A 50 ohm plug has a crimp neck much wider than its cable's core, and this piece must fill the difference and lead the braid outward. Depths run from the neck's rear end. The neck's bore is 2.8 mm and its tip 4.0 mm outside. Within the bore, 8.9 mm deep, lies the rear face of an insulating spacer, 2.6 mm outside and 1.6 mm bore, which this piece has to push home by hand with up to 20 N. The cable has a 0.5 mm conductor and a 1.5 mm core of PTFE or polyethylene; its jacket ends 2.6 to 3.6 mm behind the neck. Over the braid comes a ferrule of 5.5 mm bore, which starts to close in at 1.7 mm and reaches 3.05 mm at 2.4 mm behind the neck. 200,000 a year, at low cost.

Left in the open 2.8 bore, the core would run at about 84 ohm. A brass tube with a 1.7 bore brings that down to 52 to 54 ohm, depending on the core's plastic, and still lets the core slide through. The bore's mouth opens to 1.9.

Outside it is 2.75, a slip fit in the neck, with a chamfered nose. The tube is 9.2 long up to its head, against 8.9 from the spacer to the neck's end. The 0.3 gap makes sure the push reaches the spacer before the head can touch the neck.

The head is 4.0 across, level with the neck's tip, so the braid passes from one to the other without a step. Behind it a cone falls to 2.3 at the tail, which slips under the braid and spreads it. The tail ends 2.5 behind the neck, where the ferrule has just closed to 3.05. I turn and drill it from C360 rod and plate it with nickel.

The model, in OpenSCAD:

```openscad
// Cable adapter.
//
// It lies along Z with its nose at z = 0, which is 8.9 inside the neck, and its tail at z = -11.4.

$fn = 96;
eps = 0.01;

TIP_BACK = 0.8; // tip of the centre pin, which the spacer pushes home, behind the plug's reference plane; SEAT_FLOOR and COLLAR_END run from that plane too
EDGE = 0.15; // broken edges
SEAT_FLOOR = 12.2;
COLLAR_END = 14.3;
NECK_L = 9.5;
NECK_TIP_D = 4.0;
BODY_L = COLLAR_END + NECK_L;
REAR_POCKET_L = 1.3;
PIN_COLLAR_L = 0.5;
PIN_COLLAR_AT = SEAT_FLOOR - REAR_POCKET_L - TIP_BACK;
CRIMP_AT = PIN_COLLAR_AT + PIN_COLLAR_L;
SPACER_L = 3.5;
ADAPTER_D = 2.75;
CORE_HOLE = 1.7; // for the cable's 1.5 core
CORE_MOUTH = 1.9;
CONE_D = 2.3; // spreads the braid
CONE_L = 2.2;
HEAD_GAP = 0.3; // the adapter's head stands off the neck when the pin is home
SPACER_AT = TIP_BACK + CRIMP_AT;
ADAPTER_AT = SPACER_AT + SPACER_L;
ADAPTER_HEAD = BODY_L + HEAD_GAP - ADAPTER_AT;
ADAPTER_L = ADAPTER_HEAD + CONE_L;
ADAPTER_TUBE = [[ADAPTER_D - 2 * EDGE, 0], [ADAPTER_D, 2 * EDGE], [ADAPTER_D, ADAPTER_HEAD], [NECK_TIP_D, ADAPTER_HEAD]];
ADAPTER_CONE = [[NECK_TIP_D, ADAPTER_HEAD + 2 * EDGE], [CONE_D, ADAPTER_L]];

function points(outline) = [for (p = outline) [p[0] / 2, -p[1]]];

module adapter() {
    difference() {
        rotate_extrude()
            polygon(points(concat([[0, 0]], ADAPTER_TUBE, ADAPTER_CONE, [[0, ADAPTER_L]])));
        translate([0, 0, -ADAPTER_L - eps]) {
            cylinder(h = ADAPTER_L + 2 * eps, d = CORE_HOLE);
            cylinder(h = CORE_MOUTH / 2 + eps, r1 = CORE_MOUTH / 2 + eps, r2 = 0);
        }
    }
}

adapter();
```
